- Four of these hold a motor's two endshields on the ends of its tubular frame, so 12,000 are needed a year.
- Datum: the rear endshield's outer face, where the bolt is put in. The ear there is 8.5 mm thick with a 7 mm hole.
- The front endshield's joint face lies 230.5 mm ahead of the datum and has an M6 × 1 thread 11 mm deep. It is of stainless steel 304.
- The bolt runs outside the frame, its axis 5 mm from the frame's surface.
- Behind the datum, a tool has 7.5 mm of room from the bolt's axis on the inner side.
- Load: 4.2 kN of clamping each. The motor's weight adds about 0.1 kN when it hangs by its front.
- Hosed with acid and caustic.

The clamping force rules; the weight adds little. At 5 N·m a greased M6 bolt gives about 5 / (0.2 × 0.006) = 4.2 kN. Dry, stainless on stainless has a factor of about 0.3, which leaves 5 / (0.3 × 0.006) = 2.8 kN, and the thread can seize. So the bolt gets anti-seize paste on its thread and under its head before it is put in. The thread is the weakest place: its stress area carries 4,200 / 20.1 = 209 MPa. Soft 304 yields at about 205 MPa, so the wire has to be hardened by drawing.

At 12,000 a year the bolt is cold-headed from 304 wire and its thread is rolled. The shank is left at the thread's pitch diameter, 5.35 mm, because rolling raises the crests to 6 mm from wire of that size. No turning is needed.

The length under the head is 240 mm. That puts 9.5 mm of thread into the front endshield, over one and a half diameters, and leaves 1.5 mm before the full thread ends. Over this length the bolt stretches by about 0.2 mm, so it keeps most of its force when the joints settle.

The hexagon is 10 mm across flats and 4 mm high, which leaves room for a thin socket. The thread is 76 mm long.

The part in OpenSCAD (millimetres):

```openscad
// Tie bolt.

$fn = 96;

TIE_L = 240;
TIE_SHANK = 5.35;
TIE_THREAD_L = 76;
TIE_HEAD = [10, 4];
TIE_TAP = [6, 1, 11];
eps = 0.01;

// A solid of revolution about z, from [radius, z] points.
module turned(outline) {
    rotate_extrude()
        polygon(outline);
}

module hex_head(flats, height) {
    intersection() {
        linear_extrude(height)
            circle(r = flats / 2 / cos(30), $fn = 6);
        turned([
            [0, 0],
            [flats, 0],
            [flats, height - 0.3 * flats],
            [0.48 * flats, height],
            [0, height]
        ]);
    }
}

union() {
    hex_head(TIE_HEAD[0], TIE_HEAD[1]);
    translate([0, 0, -(TIE_L - TIE_THREAD_L) - eps])
        cylinder(d = TIE_SHANK, h = TIE_L - TIE_THREAD_L + 2 * eps);
    translate([0, 0, -TIE_L])
        cylinder(d = TIE_TAP[0], h = TIE_THREAD_L);  // rolled M6
}
```
